A drone's 0.55 kg camera tilts in a two-part yoke that a roll motor turns with up to 0.3 N m; this is the upper part, 20,000 a year, for outdoor use and 16 N in a hard landing. From the camera's centre, x along the tilt axis, y rearward, z up: it meets the lower part at z = 0, which has 2.2 mm holes at x/y ±56/19 and ±9/74.5, and together they grip three 8 mm shafts on necks 6.4 mm high and 4.95 mm long, two outward from x = ±52.1 and one forward from y = 78.4. The camera sweeps a 62 mm radius from x = -48.5 to 51.7, its hub (radius 9) reaching -50.5; two lugs on it, 7 to 12.5 mm from the axis and reaching x = -51.7, must be stopped at faces z = 0.1 and 3.1 against 0.15 N m. Three 1.3 mm looms run hidden from the rear shaft to the one at +x, and the pan arm begins at y = 79.

The looms decide the form: a hollow U, split through all three shafts, lets them be laid in before it is closed. Each half is then an open shell that a plain two-part die can cast. I use A380 with 1.5 mm walls, 12 mm high, drilled, tumbled and painted.

Solid pads inside carry the shaft pockets, about 4.5 mm long. The casting stops 0.1 mm short of the split plane, so the halves stay 0.2 mm apart and the screws squeeze the shafts rather than close on each other. Four bosses take M2 threads 5 mm deep. Round hubs of 28 mm enclose the tilt shafts.

The back bar's inner face lies at y = 66, 4 mm clear of the camera's sweep; beside the arms it runs in to y = 64, which leaves 2 mm. One lug, 3 mm thick, stands 3.2 mm inward from the arm at -x and stops the camera both ways, once on each face. At 11 mm from the axis, 0.15 N m puts only 14 N on it.

CAD program (FreeCAD, mm):

```python
"""Upper yoke."""

import math
import FreeCAD as App
import Part
from FreeCAD import Vector

UP = Vector(0, 0, 1)
AFT = Vector(0, 1, 0)
LEFT = Vector(1, 0, 0)
SIDES = (1, -1)
PITCH = {2: 0.4, 2.5: 0.45, 3: 0.5, 4: 0.7}
YOKE_IN, YOKE_OUT, YOKE_FRONT, YOKE_BACK, YOKE_HALF, YOKE_WALL, YOKE_GAP = 52.5, 63.5, 66, 78, 12, 1.5, 0.1
AXLE_D = 8
AXLE_FLATS = 6.4
SADDLE = 4.5
TILT_LUG_T = 3
TILT_LUG_H = 3.2
YOKE_SCREWS = [(s * x, y) for s in SIDES for x, y in ((56, 19), (9, YOKE_BACK - 3.5))]


def both(half):
    """A symmetric outline from its +x half."""
    return [*half, *[(-p[0], *p[1:]) for p in reversed(half)]]


def rect(a0, a1, b0, b1):
    return [(a0, b0), (a1, b0), (a1, b1), (a0, b1)]


def around(a, b, length, width):
    return rect(a - length / 2, a + length / 2, b - width / 2, b + width / 2)


def section(points, level, inset=0, axis="Z"):
    """An anticlockwise outline of corners (a, b, radius), set in by inset. Across Z they are x, y; across Y x, z; across X y, z."""
    def lift(p):
        return {"Z": Vector(p.x, p.y, level), "Y": Vector(p.x, level, p.y), "X": Vector(level, p.x, p.y)}[axis]

    corners = []
    for before, here, after in zip([points[-1], *points], points, [*points[1:], points[0]]):
        corner = Vector(here[0], here[1], 0)
        come = (corner - Vector(before[0], before[1], 0)).normalize()
        go = (Vector(after[0], after[1], 0) - corner).normalize()
        turn = math.atan2(come.cross(go).z, come.dot(go))
        inward = UP.cross(come + go).normalize()
        tip = corner + inward * (inset / math.cos(turn / 2))
        if len(here) > 2 and here[2]:
            r = math.copysign(max(here[2] - math.copysign(1, turn) * inset, 0.4), turn)
            run = r * math.tan(turn / 2)
            corners.append([lift(p) for p in (tip - come * run, tip + inward * (r / math.cos(turn / 2) - r), tip + go * run)])
        else:
            corners.append([lift(tip)])
    edges = []
    for here, after in zip(corners, [*corners[1:], corners[0]]):
        if len(here) == 3:
            edges.append(Part.Arc(*here).toShape())
        edges.append(Part.LineSegment(here[-1], after[0]).toShape())
    return Part.Wire(edges)


def stack(points, *levels):
    """An outline drawn through (level, inset) pairs: an extrusion with its draft and chamfers."""
    return Part.makeLoft([section(points, level, inset) for level, inset in levels], True, True)


def slab(points, start, end, axis):
    """A straight extrusion."""
    return Part.Face(section(points, start, 0, axis)).extrude({"X": LEFT, "Y": AFT, "Z": UP}[axis] * (end - start))


def spun(profile):
    """A profile of (radius, height) revolved about Z."""
    points = [Vector(r, 0, h) for r, h in profile]
    return Part.Face(Part.makePolygon([*points, points[0]])).revolve(Vector(0, 0, 0), UP, 360)


def tapped(at, size, length):
    """A tapped hole going up, with the drill's point."""
    r = (size - PITCH[size]) / 2
    depth = length + 3 * PITCH[size]
    hole = spun([(0, -0.5), (size / 2, -0.5), (size / 2, length), (r, length), (r, depth), (0, depth + 0.6 * r)])
    return hole.translated(at)


YOKE = both([(YOKE_IN - 10, YOKE_FRONT, 4), (YOKE_IN, YOKE_FRONT - 2, 2), (YOKE_IN, -2), (YOKE_OUT, -2), (YOKE_OUT, YOKE_FRONT, 6), (48, YOKE_BACK, 6)])


def yoke_body(wall=0):
    arms = stack(YOKE, (-0.2 - wall, wall), (9.5 - 0.4 * wall, 0.3 + wall), (YOKE_HALF - wall, 1.6 + 0.5 * wall))
    hub = spun([(0, YOKE_IN - 0.4 + wall), (14 - wall, YOKE_IN - 0.1 + wall), (14 - wall, YOKE_OUT - 1 - wall), (12.5 - wall, YOKE_OUT + 0.3 - wall), (0, YOKE_OUT + 1 - wall)])
    hub = hub.rotated(Vector(0, 0, 0), AFT, 90)
    return arms.fuse([hub, hub.rotated(Vector(0, 0, 0), UP, 180)])


pads = [stack(around(s * (YOKE_IN + SADDLE / 2 - 1), 0, SADDLE + 2, 13), (-3, 0.25), (14, -0.35)) for s in SIDES]
pads.append(stack(around(0, YOKE_BACK - SADDLE / 2 + 1, 18, SADDLE + 2), (-3, 0.25), (14, -0.35)))
pads += [Part.makeCone(2.3, 2.3 + 16 * math.tan(math.radians(2)), 16, Vector(x, y, -3)) for x, y in YOKE_SCREWS]

half = yoke_body().cut(yoke_body(YOKE_WALL).cut(pads))

# the halves stay apart, so that their screws squeeze the shafts
half = half.common(Part.makeBox(140, 110, 20, Vector(-70, -20, YOKE_GAP)))

flats = both([(AXLE_D / 2 - 0.1, -AXLE_FLATS / 2), (AXLE_D / 2 + 0.03, 0), (AXLE_D / 2 - 0.1, AXLE_FLATS / 2)])
saddles = [slab(flats, s * (YOKE_IN - 1), s * (YOKE_IN + SADDLE + 0.5), "X") for s in SIDES]
saddles.append(slab(flats, YOKE_BACK + 1, YOKE_BACK - SADDLE - 0.5, "Y"))
half = half.cut(saddles)

lug = stack(rect(-YOKE_IN - 0.3, TILT_LUG_H - YOKE_IN, 9.5, 13), (YOKE_GAP, 0), (YOKE_GAP + TILT_LUG_T, 0.08))
half = half.fuse(lug).removeSplitter()

half = half.cut([tapped(Vector(x, y, YOKE_GAP), 2, 5) for x, y in YOKE_SCREWS])

result = half
Part.show(result)
```
